The copper socket of a solar connector is too soft to grip its pin. It needs a spring inside that presses on the pin and carries the current across.
- Socket bore: 4.6 mm across, 8.7 deep from its mouth. After fitting, the last 0.6 mm at the mouth is rolled in to 4.15.
- Pin: 4.0 mm, point rounded R0.8, stopping 6.0 mm inside the mouth. Up to 1 mm of that can be lost to play.
- 40 A continuous, in air up to 85 °C, for decades.
- The whole connector must plug in with under 50 N, most of which is spoken for by seal and latches.
- 800,000 a year.

Many light contacts beat a few heavy ones: the current is shared and the pin still slides in easily. I use nine leaves, each 1 mm wide, so each carries 40/9 = 4.4 A.

Beryllium copper is chosen because it conducts and keeps its spring when hot. The strip is 0.15 mm, stamped as a comb in a progressive die, and tinned. The leaves are arched first, and the back is then folded into a nine-sided ring between them. The ring, 1.7 long, is slightly oversize for the 4.6 bore and sits at the bottom, beyond the pin's reach. The leaf tips rest on the wall, so current enters each leaf from both ends.

The crowns leave an opening of about 3.7 mm, and the pin pushes each out by about 0.14. They lie 3.3 mm from the mouth. The pin's full diameter passes them by 1.9 mm, or 0.9 at worst play: short, but still past the crown.

The part in CadQuery (millimetres):

```python
"""Contact band. z runs out towards the socket's mouth, which lies at z = 32.2 (SOCKET_TIP)."""

from math import atan2, cos, pi, sin, sqrt, tan
import cadquery as cq

MALE_L = 13
NOSE_L = 22.5
NOSE_TIP = MALE_L + NOSE_L
LIP_L = 3.3
SOCKET_BORE = 4.6
SOCKET_DEPTH = 8.7
SOCKET_TIP = NOSE_TIP - LIP_L
SOCKET_FLOOR = SOCKET_TIP - SOCKET_DEPTH
BAND_T, BAND_RING_L, BAND_LAND, BAND_TIGHT = 0.15, 1.7, 1.1, 0.04
LEAVES, LEAF_W, LEAF_L, LEAF_KNEE, LEAF_CROWN, LEAF_BORE, LEAF_R = 9, 1.0, 6.3, 0.5, 3.7, 3.7, 3
BAND_R = (SOCKET_BORE + BAND_TIGHT - BAND_LAND / sin(pi / LEAVES)) / 2 - BAND_T
BAND_FLAT = BAND_LAND / 2 / tan(pi / LEAVES) + BAND_R + BAND_T
LEAF_FROM = SOCKET_FLOOR + BAND_RING_L
LEAF_PATH = [(outside - BAND_T / 2, LEAF_FROM + z) for outside, z in (
    (BAND_FLAT, 0), (BAND_FLAT, LEAF_KNEE), (LEAF_BORE / 2 + BAND_T, LEAF_CROWN), (sqrt(SOCKET_BORE**2 - LEAF_W**2) / 2, LEAF_L))]

# the ends of the leaf's straight legs, each with the leg's lean towards the axis
leans = [atan2(x0 - x1, z1 - z0) for (x0, z0), (x1, z1) in zip(LEAF_PATH, LEAF_PATH[1:])]
ends = [(*LEAF_PATH[0], leans[0])]
for (x, z), a, b in zip(LEAF_PATH[1:], leans, leans[1:]):
    t = (LEAF_R + BAND_T / 2) * tan(abs(b - a) / 2)
    ends += [(x + t * sin(a), z - t * cos(a), a), (x - t * sin(b), z + t * cos(b), b)]
ends.append((*LEAF_PATH[-1], leans[-1]))
inner, outer = [
    [(x + side * cos(a), z + side * sin(a)) for x, z, a in ends]
    for side in (-BAND_T / 2, BAND_T / 2)
]

leaf = (
    cq.Workplane("XZ")
    .moveTo(*inner[0])
    .lineTo(*inner[1])
    .tangentArcPoint(inner[2], relative=False)
    .lineTo(*inner[3])
    .tangentArcPoint(inner[4], relative=False)
    .lineTo(*inner[5])
    .lineTo(*outer[5])
    .lineTo(*outer[4])
    .tangentArcPoint(outer[3], relative=False)
    .lineTo(*outer[2])
    .tangentArcPoint(outer[1], relative=False)
    .lineTo(*outer[0])
    .close()
    .extrude(LEAF_W / 2, both=True)
)

# the ring has a land for each leaf; its corner on +y is left open
floor = cq.Plane(origin=(0, 0, SOCKET_FLOOR), xDir=(0, 1, 0), normal=(0, 0, 1))
lands_d = BAND_LAND / sin(pi / LEAVES)
band = (
    cq.Workplane(floor)
    .polygon(LEAVES, lands_d)
    .offset2D(BAND_R + BAND_T)
    .extrude(BAND_RING_L)
    .cut(cq.Workplane(floor).polygon(LEAVES, lands_d).offset2D(BAND_R).extrude(BAND_RING_L))
    .cut(
        cq.Workplane(floor).box(
            SOCKET_BORE,
            (2 * BAND_R + BAND_T) * sin(pi / LEAVES),
            BAND_RING_L,
            centered=(False, True, False),
        )
    )
)
for i in range(LEAVES):
    band = band.union(leaf.rotate((0, 0, 0), (0, 0, 1), i * 360 / LEAVES - 90))

result = band
```
